- Inner half of the folding joint in a drone's arm. Datum: arm axis at the pivot's station; x outward, y sideways, z up.
- Slides over an octagonal tube, 45 mm across flats, corners R10.5, which ends at x = 2. M4 nuts in the tube: on top at x = -66 and -26, on each side at x = -58 and -26. On top at x = -46 the tube has a 9 mm hole; the part needs one over it, and a rubber blanking plug shuts both.
- The outer half turns on an upright 6 mm screw at (0, 33). Its barrel is 13 mm in diameter and 45 mm high, and it must stop at 115°.
- Straight, the outer half butts at x = 6.2 and fills the +y half of a round. A sleeve locks over the round: cone 48.8 mm in diameter at x = 6, 4° a side, to x = 42.
- A clip, 44.4 mm high, turns on an M4 bolt at (0, -33).
- Cables run through the middle. From x = 13 outward, a 35 mm round tube of the outer half lies on the axis.
- Load: 115 N upward at x = 434.
- Outdoors, wet; 6,000 a year.

At 6,000 a year this shape belongs in a die: tube socket, four ear ends and half a cone in one A380 casting. Only the socket and holes are machined.

The die parts at x = -12, and the outside drafts 0.6 degrees both ways from there. The socket is milled to 45.4 mm across flats for a sliding fit. It sits 0.2 mm low, so the tube touches at the top, where the top screws clamp it solid.

Ears 5 mm thick, above and below, reach to both sides. One pair holds the pivot in reamed 6.03 mm holes, the other the clip. A wall between them stops the folded arm at 115 degrees.

The tongue is the missing half of the round. At its foot the arm's moment is 115 N x 428 mm = 49 N m. Half the ring has about 4,100 mm³, so 12 MPa even if it carries everything. The cable passage flares at its outer edge, where the leads bend during folding.

The part in CadQuery (millimetres):

```python
"""Hinge root."""

import math
import cadquery as cq

SHUT_OFF = 3
TUBE_AF = 45
TUBE_CORNER = 10.5
PIVOT_Y = 33
FOLD = 115
ROOT_FROM, ROOT_SEAT, ROOT_END, ROOT_AF, ROOT_BORE, ROOT_PART, ROOT_DRAFT = -76, 2, 6, 50, 45.4, -12, 0.6
EAR_IN, EAR_OUT, EAR_Y, BARREL_R = 22.5, 27.5, 42, 6.5
TOP_SCREWS, SIDE_SCREWS, PLUG_X = (-66, -26), (-58, -26), -46
CONE_D, CONE_END, CONE_ANGLE = 48.8, 42, 4
PIVOT_REAM = 6.03
LEAD_IN, PIVOT_MOUTH = 0.8, 6.8
CARBON_D = 35


def tan(degrees):
    return math.tan(math.radians(degrees))


def turned(points, degrees):
    c, s = math.cos(math.radians(degrees)), math.sin(math.radians(degrees))
    return [(x * c - y * s, x * s + y * c) for x, y in points]


def inset(outline, by):
    """An anticlockwise outline with every side moved inward."""
    out = []
    for a, b, c in zip(outline[-1:] + outline[:-1], outline, outline[1:] + outline[:1]):
        m, n = (cq.Vector(p[1] - q[1], q[0] - p[0], 0).normalized() for p, q in ((a, b), (b, c)))
        corner = cq.Vector(b[0], b[1], 0) + (m + n) * (by / (1 + m.dot(n)))
        out.append((corner.x, corner.y))
    return out


def faceted(outline, levels):
    """A solid with flat facets through levels (x, inset) of one outline (y, z)."""
    wires = [cq.Wire.makePolygon([cq.Vector(x, y, z) for y, z in inset(outline, by)], close=True) for x, by in levels]
    return cq.Workplane(obj=cq.Solid.makeLoft(wires, True))


def cone(d0, d1, start, end):
    way = cq.Vector(*end) - cq.Vector(*start)
    return cq.Workplane(obj=cq.Solid.makeCone(d0 / 2, d1 / 2, way.Length, cq.Vector(*start), way))


def octagon(across, corner):
    return (
        cq.Sketch()
        .regularPolygon(across / 2 / math.cos(math.radians(22.5)), 8, 22.5)
        .vertices()
        .fillet(corner)
    )


def drafted(across, corner, start, end, draft, drop=0):
    """An octagonal bar along x that narrows from start to end."""
    by = abs(end - start) * tan(draft)
    return (
        cq.Workplane("YZ", origin=(start, 0, -drop))
        .placeSketch(
            octagon(across, corner),
            octagon(across - 2 * by, corner - by).moved(cq.Location(cq.Vector(0, 0, end - start))),
        )
        .loft()
    )


ROOT_DROP = (ROOT_BORE - TUBE_AF) / 2  # the socket lies low, so that the top screws clamp solid


def root_skin(x):
    """From the arm's axis to the root's drafted flat."""
    return ROOT_AF / 2 + (x - ROOT_FROM) * tan(ROOT_DRAFT)


def cone_r(x):
    return CONE_D / 2 - (x - ROOT_END) * tan(CONE_ANGLE)


def ear_face(x):
    return EAR_OUT - abs(x - ROOT_PART) * tan(ROOT_DRAFT)


def split_side(reach=40):
    """The tongue's side of the leaning face on which it shuts against the joint's outer half, the knuckle."""
    return (
        cq.Workplane("XY")
        .polyline([
            (ROOT_END - 20, 20 * tan(SHUT_OFF)),
            (ROOT_END - 20, -reach),
            (CONE_END + 0.3, -reach),
            (CONE_END + 0.3, (ROOT_END - CONE_END - 0.3) * tan(SHUT_OFF)),
        ])
        .close()
        .extrude(reach, both=True)
    )


def hinge_ears():
    lift = lambda x: abs(x - ROOT_PART) * tan(ROOT_DRAFT)
    stations = (ROOT_PART - 3, ROOT_PART, ROOT_END)
    ears = (
        cq.Workplane("XZ")
        .polyline([*((x, EAR_IN + lift(x)) for x in stations), *((x, EAR_OUT - lift(x)) for x in reversed(stations))])
        .close()
        .extrude(EAR_Y + 1, both=True)
        .mirror("XY", union=True)
    )
    edge = [(ROOT_PART - 3, EAR_Y - 0.2), (ROOT_PART, EAR_Y), (ROOT_END, EAR_Y - 2)]
    outline = [*((x, -y) for x, y in edge), *reversed(edge)]
    plan = cq.Sketch().polygon(outline + outline[:1]).vertices(">X").fillet(5)
    ears = ears.intersect(cq.Workplane("XY").placeSketch(plan).extrude(EAR_OUT + 1, both=True))
    ramp = faceted([(EAR_Y - 4.5, EAR_IN - 0.2), (EAR_Y + 2, EAR_IN - 0.2), (EAR_Y + 2, EAR_IN + 2)], [(-BARREL_R, 0), (ROOT_END + 1, -0.15)])  # lead-in for the knuckle
    return ears.cut(ramp).cut(ramp.mirror("XY"))


def cored_socket():
    """The root's socket before it is milled, with the lead-in for the tube."""
    core = drafted(TUBE_AF - 0.4, TUBE_CORNER, ROOT_FROM, ROOT_SEAT, 0.8)
    lead_in = drafted(ROOT_BORE + 2 * LEAD_IN, TUBE_CORNER + LEAD_IN, ROOT_FROM, ROOT_FROM + 2, 45, ROOT_DROP)
    return core.union(lead_in)


machined = True

widest = 2 * root_skin(ROOT_PART)
stop = [(x, PIVOT_Y + y) for x, y in turned([(4, BARREL_R + 0.1), (11.5, BARREL_R + 0.1)], FOLD)]

root = drafted(widest, 13, ROOT_PART, ROOT_FROM, ROOT_DRAFT).union(drafted(widest, 13, ROOT_PART, ROOT_END, ROOT_DRAFT))
root = root.union(faceted([(-17, -24), (17, -24), (17, 24), (-17, 24)], [(ROOT_PART - 3, 0.04), (ROOT_PART, 0), (ROOT_END, 0.2)]))  # props the ears
root = root.union(hinge_ears())

# wall between the ears, on which the folded knuckle stops
wall = (
    cq.Workplane("XY")
    .polyline([(ROOT_PART - 3, 12), (stop[0][0], 12), *stop, (ROOT_PART - 3, stop[1][1] - 0.2)])
    .close()
    .extrude(EAR_IN + 1, both=True)
)
root = root.union(wall)

tongue = (
    cq.Workplane("XY")
    .polyline([
        (ROOT_END, CARBON_D / 2 + 0.2),
        (CONE_END, CARBON_D / 2 + 0.8),
        (CONE_END, cone_r(CONE_END)),
        (ROOT_END, cone_r(ROOT_END)),
    ])
    .close()
    .revolve(360, (0, 0, 0), (1, 0, 0))
    .intersect(split_side())
)
root = root.union(tongue)

root = root.cut(cone(33, 32.6, (ROOT_END + 1, 0, 0), (ROOT_SEAT - 1, 0, 0)))
root = root.cut(cone(CARBON_D, 32, (ROOT_END, 0, 0), (ROOT_END - 1.5, 0, 0)))  # the cables bend over this edge
root = root.cut(cored_socket())

if machined:
    bore = cq.Workplane("YZ", origin=(ROOT_FROM, 0, -ROOT_DROP)).placeSketch(octagon(ROOT_BORE, TUBE_CORNER)).extrude(ROOT_SEAT - ROOT_FROM)
    top_screws = cq.Workplane("XY").pushPoints([(x, 0) for x in TOP_SCREWS]).circle(4.5 / 2).extrude(30)
    side_screws = cq.Workplane("XZ").pushPoints([(x, 0) for x in SIDE_SCREWS]).circle(4.5 / 2).extrude(30, both=True)
    plug = cq.Workplane("XY").center(PLUG_X, 0).circle(9 / 2).extrude(30)
    root = root.cut(bore).cut(top_screws).cut(side_screws).cut(plug)
    for d, y in ((PIVOT_REAM, PIVOT_Y), (4.2, -PIVOT_Y)):
        root = root.cut(cq.Workplane("XY").center(0, y).circle(d / 2).extrude(30, both=True))
    root = root.cut(cone(PIVOT_MOUTH + 1, PIVOT_MOUTH - 3, (0, PIVOT_Y, ear_face(0) + 0.5), (0, PIVOT_Y, ear_face(0) - 1.5)))

result = root
```
